Design the road wheel for a four-wheeled delivery van of 950 kg laden, the same at all corners.

- Datum: the tyre's middle plane; outward is positive.
- Tyre 165/45 R16, tubeless, on a standard 16 x 5J H2 rim. Snap-in valve TR 413.
- The hub's face is at +35 mm, 142 mm across, with a 60 mm spigot and four M12 studs on a 100 mm circle. The studs stand 28 mm out of it. The flanged nuts have flat seats, 26 mm across, and are 15 mm high.
- A brake caliper reaches out to +27 mm at a radius of up to 130 mm. Further in, a motor reaches a radius of 156 mm.
- A 60 mm cap closes the middle.
- In a hard bend the road pushes with 2.5 kN sideways, at a radius of 278 mm.
- Salt and kerbs; 1,200 a year.

At 1,200 a year a steel die pays, and gravity casting in A356 gives sound, airtight rims. Apart from drilled holes, only hub and bead seats are machined.

The rim's outside follows the standard: 5° bead seats, and a hump beside each that keeps the bead on. Inside, it narrows from both ends toward the backs of the spokes, so both halves of the die can draw.

The spokes' backs lie at +37 mm, 10 mm clear of the caliper. There are six, ridged, 30 mm deep where they leave the hub. The bend's side push gives 2.5 kN x 0.278 m = 695 N m. The wheel's load acts 35 mm inboard of the hub's face, and on the outer wheels it adds to this: if those two carry the whole van, 4.66 kN x 0.035 m = 163 N m, so 858 N m in all. If three spokes take it, each sees about 100 MPa. As cast, A356 yields at about that, so the castings are hardened to T6, which lifts the yield to about 180 MPa, 1.8 times the stress. Quenching warps them a little, so they are machined and drilled afterwards. A fatigue test must confirm the spokes.

Under the nuts 12 mm of metal remain: with 15 mm of nut that uses 27 of the studs' 28 mm. Pockets of 30 mm give the nuts flat seats. The valve's hole is spot-faced to a 4 mm wall, and sits between two spokes, where a pump can reach it.

The model, in FreeCAD:

```python
"""Wheel, cast in A356 and hardened to T6 before it is machined."""

import math
import FreeCAD as App
import Part
from FreeCAD import Vector

CLEAR = {3: 3.4, 4: 4.5, 5: 5.5, 6: 6.6, 8: 9, 10: 10.2, 12: 13}
BEAD_R, RIM_HALF, RIM_LIP_R, RIM_LIP_T, WELL_R = 202.8, 63.5, 220, 10, 185  # ETRTO 16 x 5J H2
BEAD_TAPER, BEAD_SEAT, HUMP_FOOT, HUMP_Z, WELL_Z, RIM_TIP_R = 5, 15, 45.5, 42.5, 28, 6.5  # the same
WHEEL_OFFSET, SPOKE_BACK, NUT_SEAT, NUT_POCKET_D, RIM_BACK_LIP_T = 35, 37, 47, 30, 8
WHEEL_PAD_R, WHEEL_PAD_TOP, WHEEL_NOSE, CORED_R = 72, 56, 64, 26
SPOKES = 6
CAP_GROOVE = (61.6, 53, 56)
VALVE_HOLE, VALVE_SPOT, VALVE_WALL = 11.3, 17, 4  # ETRTO, for a TR 413 valve
SPOKE_ROWS = [(32, 34, 50, 62), (80, 56, 48, 67), (204, 32, 56, 72)]  # radius, width, top of the flank, ridge
STUDS, STUD_CIRCLE, SPIGOT_D = 4, 100, 60  # PCD 4 x 100
Y, Z = Vector(0, 1, 0), Vector(0, 0, 1)
FAR = 2000


def sin(angle):
    return math.sin(math.radians(angle))


def cos(angle):
    return math.cos(math.radians(angle))


def tan(angle):
    return math.tan(math.radians(angle))


def ring_of(diameter, count, start=0):
    return [(diameter / 2 * cos(start + 360 * k / count), diameter / 2 * sin(start + 360 * k / count)) for k in range(count)]


def span(size):
    return sorted(size) if isinstance(size, tuple) else (-size / 2, size / 2)


def bore(diameter, z, places=((0, 0),)):
    low, high = span(z)
    return [Part.makeCylinder(diameter / 2, high - low, Vector(x, y, low)) for x, y in places]


def outline(points):
    """A closed polygon of (radius, z); a third number on a point is its own corner radius."""
    corners = []
    for before, (x, z, *own), after in zip([points[-1], *points], points, [*points[1:], points[0]]):
        corner = Vector(x, 0, z)
        if own:
            r = own[0]
            back = (Vector(before[0], 0, before[1]) - corner).normalize()
            ahead = (Vector(after[0], 0, after[1]) - corner).normalize()
            half = math.degrees(back.getAngle(ahead)) / 2
            reach = r / tan(half)
            middle = corner + (back + ahead).normalize() * (r / sin(half) - r)
            corners.append((corner + back * reach, middle, corner + ahead * reach))
        else:
            corners.append((corner,))
    edges = []
    for corner, following in zip(corners, [*corners[1:], corners[0]]):
        if len(corner) == 3:
            edges.append(Part.Arc(*corner).toShape())
        edges.append(Part.LineSegment(corner[-1], following[0]).toShape())
    return Part.Wire(edges)


def spun(profile):
    """Revolves a half section of (radius, z) about z."""
    return Part.Face(outline(profile)).revolve(Vector(0, 0, 0), Z, 360)


def bead_seat_r(z):
    return BEAD_R - min(RIM_HALF - z, BEAD_SEAT) * tan(BEAD_TAPER)


def rim_section():
    """Half section of the rim, with a tapered seat and a safety hump for each bead. Inside, it narrows from both sides toward the backs of the spokes."""
    outer, inner, low = RIM_HALF + RIM_LIP_T, RIM_HALF + RIM_BACK_LIP_T, bead_seat_r(HUMP_FOOT)
    seat = [(BEAD_R, RIM_HALF), (low, RIM_HALF - BEAD_SEAT)]
    side = [(RIM_LIP_R, RIM_HALF, RIM_TIP_R), *seat, (low, HUMP_FOOT), (BEAD_R + 0.4, HUMP_Z - 1, 3)]
    return [(RIM_LIP_R, -inner, 1.2), (BEAD_R - 5, -inner, 12), (BEAD_R - 7, -48, 20), (WELL_R - 8, -2, 20), (WELL_R - 9.5, SPOKE_BACK),
            (BEAD_R - 9, 46, 6), (BEAD_R - 4, outer - 6, 6), (BEAD_R + 7, outer, 4), (RIM_LIP_R, outer, 3), *side,
            (WELL_R, WELL_Z, 5), (WELL_R, 0, 20), *[(r, -z, *own) for r, z, *own in side[::-1]]]


def wheel_casting():
    sections = []
    for r, w, flank, ridge in SPOKE_ROWS:
        points = [(-w / 2, SPOKE_BACK), (w / 2, SPOKE_BACK), (w / 2 - 2, flank), (0, ridge), (2 - w / 2, flank)]
        sections.append(Part.makePolygon([Vector(r, y, z) for y, z in [*points, points[0]]]))
    spoke = Part.makeLoft(sections, True, True)
    spoke = spoke.cut(spun([(WELL_R, SPOKE_BACK), (BEAD_R - 3, 48), (BEAD_R - 1, RIM_HALF + 2), (RIM_LIP_R, RIM_HALF + 2), (RIM_LIP_R, SPOKE_BACK)]))  # they end within the rim
    spokes = [spoke.rotated(Vector(0, 0, 0), Z, 360 * k / SPOKES) for k in range(SPOKES)]
    rim = spun(rim_section())
    hub = spun([(CORED_R, WHEEL_OFFSET), (WHEEL_PAD_R - 1, WHEEL_OFFSET), (WHEEL_PAD_R, SPOKE_BACK), (WHEEL_PAD_R - 3, WHEEL_PAD_TOP - 4, 3), (40, WHEEL_PAD_TOP),
                (37, WHEEL_NOSE), (CORED_R + 1.5, WHEEL_NOSE), (CORED_R - 0.2, SPOKE_BACK)])
    return rim.multiFuse([*spokes, hub]).removeSplitter()


VALVE_TILT = math.degrees(math.atan2(WELL_Z + 1 - HUMP_Z, BEAD_R + 0.4 - WELL_R))
VALVE_SEAT = (App.Placement(Vector(0, 0, 0), App.Rotation(Z, 180 / SPOKES))
              * App.Placement(Vector(WELL_R, 0, WELL_Z), App.Rotation(Y, VALVE_TILT))
              * App.Placement(Vector(10, 0, 0), App.Rotation()))  # on the outer flank of the well
VALVE_SHOULDER = VALVE_WALL + (VALVE_SPOT - VALVE_HOLE) / 2 / tan(59)

recess = spun([(0, VALVE_SHOULDER - VALVE_SPOT / 2 / tan(59)), (VALVE_SPOT / 2, VALVE_SHOULDER), (VALVE_SPOT / 2, 20), (0, 20)])
valve_hole = Part.makeCylinder(VALVE_HOLE / 2, 12, Vector(0, 0, -1))

wheel = wheel_casting()
for tool in [
    *bore(SPIGOT_D, FAR),
    *bore(CLEAR[12], FAR, ring_of(STUD_CIRCLE, STUDS, 45)),
    *bore(NUT_POCKET_D, (NUT_SEAT, FAR), ring_of(STUD_CIRCLE, STUDS, 45)),
    *bore(CAP_GROOVE[0], CAP_GROOVE[1:]),
    valve_hole.transformed(VALVE_SEAT.toMatrix()),
    recess.transformed(VALVE_SEAT.toMatrix()),
]:
    wheel = wheel.cut(tool)

result = wheel.removeSplitter()
Part.show(result)
```
